Rear half of a robot's screen head, which also carries the head on its tilt servo. Origin: tilt axis along x; y to the rear, z up.

- Front half: meets it at y = -34; outline 246 x 174 mm from z = -30, corners 14; screws of 2 mm at (±112, -18) and (±112, 132).
- Servo horns: faces at x = ±27.5, M2.5 threads at z = ±6.
- Neck: 20 mm radius about the tilt axis, 53 wide; must stay clear.
- Camera bar in the lower edge: 84 wide, 24 high, turns about y = -34, z = -17; a 9 mm journal at its -x end, a 4.8 mm drive shaft at the other.
- Loudspeaker, 36 across, at (-72, 70); four 6 mm microphones at x = ±17.5 and ±52.5, z = 126.
- Cable plugs, 13 across, pass at z = 34.
- Load: 0.5 kg head, 20 N push at the top edge. 100 a year.

The neck sweeps 20 mm about the tilt axis, so the back wall stands at y = -22. That makes a dish 12 mm deep, with 2 mm walls and an 8 mm radius round the rear edge.

Two ears, 4 mm thick, grow out of the wall to the servo's horns. They spread to 42 mm at the root. A 20 N push at the top gives about 2.9 N m; each horn screw then bears 2,900/2/12 = 120 N, or 12 MPa on the nylon, which PA12 takes. The thin wall between the ears will flex first.

The lower edge has a walled notch, 85 mm wide, for the camera bar, with a half-round seat for the journal and a half-round passage for the drive shaft; the front half completes both. Seventeen 2 mm holes let the loudspeaker out, four of 6.4 mm take the microphones, and a 14 mm hole passes the plugs. The screws sit deep in 7.5 mm bosses.

Ears, notch and bosses in one piece suit powder printing at 100 a year. It is painted.

The model, in CadQuery:

```python
"""Head back."""

import math
import cadquery as cq

CLEAR = {2: 2.4, 2.5: 2.9, 3: 3.4, 4: 4.5, 5: 5.5, 6: 6.6}
HORN_X = 27.5
HORN_PITCH = 12
HEAD_LEAD = (34, 14)
HEAD_W, HEAD_H, HEAD_R, BEZEL_T, HEAD_T, HEAD_WALL = 246, 174, 14, 8, 20, 2
HEAD_FRONT, HEAD_LOW = -42, -30  # the screen's face and lower edge from the neck axis
CAMERA_W = 84
CAMERA_D = 24
CAMERA_UP = 13
TRUNNION_D = 9
EAR_T = 4
EAR_R = 13
FAR = 600


def ring_of(pcd, count=4, start=45):
    return [(pcd / 2 * math.cos(a), pcd / 2 * math.sin(a)) for a in (math.radians(start + 360 * k / count) for k in range(count))]


def both(spots):
    return [(side * x, y) for x, y in spots for side in (1, -1)]


def across(y):
    """The workplane whose x and y are the piece's x and z; it faces -y."""
    return cq.Workplane("XZ", origin=(0, y, 0))


HEAD_MID, HEAD_SPLIT, HEAD_BACK = HEAD_LOW + HEAD_H / 2, HEAD_FRONT + BEZEL_T, HEAD_FRONT + HEAD_T
CAMERA_Z = HEAD_LOW + CAMERA_UP
NOTCH_TOP = HEAD_LOW + CAMERA_UP + CAMERA_D / 2 + 0.6
NOTCH_X = CAMERA_W / 2 + 0.5
HEAD_SCREWS, SPEAKER_AT, MICROPHONE_Z, CAPSULE_D = both([(112, HEAD_LOW + 12), (112, HEAD_LOW + HEAD_H - 12)]), (-72, 70), 126, 6
MICROPHONES = both([(17.5, MICROPHONE_Z), (52.5, MICROPHONE_Z)])
DEPTH = HEAD_T - BEZEL_T


def dish(wall, round_):
    """A rounded block from the back to the split, set in by the wall, less the notch for the camera."""
    notch = cq.Workplane("XY").box(2 * (NOTCH_X + wall), FAR, FAR).translate((0, 0, NOTCH_TOP + wall - FAR / 2))
    return (
        across(HEAD_BACK - wall)
        .center(0, HEAD_MID)
        .rect(HEAD_W - 2 * wall, HEAD_H - 2 * wall)
        .extrude(DEPTH - wall)
        .edges("|Y")
        .fillet(HEAD_R - wall)
        .faces(">Y")
        .edges()
        .fillet(round_ - wall)
        .cut(notch)
    )


def tangent_point(x, y, side):
    """Where the line from (x, y) touches the ear's round end."""
    a = math.atan2(y, x) + side * math.acos(EAR_R / math.hypot(x, y))
    return EAR_R * math.cos(a), EAR_R * math.sin(a)


def ear(x):
    """An ear on the servo's horn, from x to x + EAR_T."""
    return (
        cq.Workplane("YZ", origin=(x, 0, 0))
        .moveTo(HEAD_BACK - 1, -1)
        .lineTo(HEAD_BACK - 1, 41)
        .lineTo(HEAD_BACK, 41)
        .lineTo(*tangent_point(HEAD_BACK, 41, -1))
        .threePointArc((EAR_R, 0), tangent_point(HEAD_BACK - 1, -1, 1))
        .close()
        .extrude(EAR_T)
    )


back = dish(0, 8).cut(dish(HEAD_WALL, 8))
back = back.union(across(HEAD_BACK - 1).pushPoints(HEAD_SCREWS).circle(7.5 / 2).extrude(DEPTH - 1))

# seats for the camera's trunnions
back = back.cut(cq.Workplane("YZ", origin=(-NOTCH_X - 4, HEAD_SPLIT, CAMERA_Z)).circle((TRUNNION_D + 0.4) / 2).extrude(8))
back = back.cut(cq.Workplane("YZ", origin=(0, HEAD_SPLIT, CAMERA_Z)).circle(7.4 / 2).extrude(NOTCH_X + 3))

# ears on the servo's horns
back = back.union(ear(HORN_X)).union(ear(-HORN_X - EAR_T))
back = back.cut(
    cq.Workplane("YZ")
    .pushPoints([(0, HORN_PITCH / 2), (0, -HORN_PITCH / 2)])
    .circle(CLEAR[2.5] / 2)
    .extrude(HORN_X + EAR_T + 1, both=True)
)

# screws, sunk from the back
back = back.cut(across(HEAD_BACK + 1).pushPoints(HEAD_SCREWS).circle(CLEAR[2] / 2).extrude(DEPTH + 2))
back = back.cut(across(HEAD_BACK + 1).pushPoints(HEAD_SCREWS).circle(4.6 / 2).extrude(DEPTH - 3 + 1))

# speaker grille, microphones and lead
grille = [(SPEAKER_AT[0] + x, SPEAKER_AT[1] + z) for x, z in [(0, 0), *ring_of(12, 6), *ring_of(24, 10)]]
for spots, d in ((grille, 2), (MICROPHONES, CAPSULE_D + 0.4), ([(0, HEAD_LEAD[0])], HEAD_LEAD[1])):
    back = back.cut(across(HEAD_BACK + 1).pushPoints(spots).circle(d / 2).extrude(HEAD_WALL + 2))

result = back
```
